Cartons go into a cargo drone's box through an opening in its long side, and this panel closes it; the load is strapped to the floor, so the panel meets only wind, vibration and hands. From the middle of the hinge axis along the box's lower edge, the opening spans ±256 mm and runs from 41.5 to 326 mm up, rivet heads stand at ±270 near the bottom, the latches' keepers begin at 337 mm, and the hinges' barrels reach 4 mm up. Three hinges at 0 and ±212 take 4 mm rivets 12 mm to each side of their middles, 23 mm up, and two latches pivot on M5 screws at ±148, 313 mm up, each with M4 threads 28 mm to each side and 24 mm lower and the end of an M6 plunger 10 mm lower; 300 a year.

With the load strapped down, a flat sheet is enough: 5052-H32, 1.5 mm thick, laser-cut with all its holes in one pass and no bends. It weighs about 0.7 kg.

The panel is 532 x 328 mm. It laps the opening by 10 mm at each end, 9 mm at the top and 34.5 mm at the bottom, so it covers the opening's edge all round. Its ends stop 4 mm short of the rivet heads, its top 2 mm below the keepers and its lower edge 3 mm above the hinge barrels.

The hinges' rivets get 4.1 mm holes. At each latch there are clear holes for the pivot screw and the two M4 screws, and a 6.6 mm hole that lets a screwdriver reach and set the plunger from behind.

The part in FreeCAD (millimetres):

```python
"""Door. x runs along the hinges from their middle; y is the height over the ground, with the hinge axis at y = 37."""

import FreeCAD as App
import Part
from FreeCAD import Vector

RIVET_HOLE = 4.1
SHEET = 1.5
DOOR_Y, DOOR_UNDER, DOOR_TOP = 266, 44, 372
HINGE_Y = (-212, 0, 212)
HINGE_AT = (199, 37)
HINGE_HOLES = (-12, 12)
HINGE_REACH = 23
LATCH_Y = (-148, 148)
LATCH_Z = 350
LATCH_SCREWS = [(-28, -24), (28, -24)]
DETENT_AT = (0, -10)
CLEAR = {3: 3.4, 4: 4.5, 5: 5.5, 6: 6.6, 8: 9.0}


def rounded_box(xs, ys, radius):
    box = Part.makeBox(xs[1] - xs[0], ys[1] - ys[0], SHEET, Vector(xs[0], ys[0], 0))
    corners = [e for e in box.Edges if e.BoundBox.ZLength > SHEET / 2]
    return box.makeFillet(radius, corners)


door = rounded_box((-DOOR_Y, DOOR_Y), (DOOR_UNDER, DOOR_TOP), 3)

holes = []
for points, d in (
    ([(y + dy, HINGE_AT[1] + HINGE_REACH) for y in HINGE_Y for dy in HINGE_HOLES], RIVET_HOLE),
    ([(y, LATCH_Z) for y in LATCH_Y], CLEAR[5]),
    ([(y + dy, LATCH_Z + dz) for y in LATCH_Y for dy, dz in LATCH_SCREWS], CLEAR[4]),
    ([(y + DETENT_AT[0], LATCH_Z + DETENT_AT[1]) for y in LATCH_Y], CLEAR[6]),
):
    for x, y in points:
        holes.append(Part.makeCylinder(d / 2, SHEET + 2, Vector(x, y, -1)))

result = door.cut(holes)
Part.show(result)
```
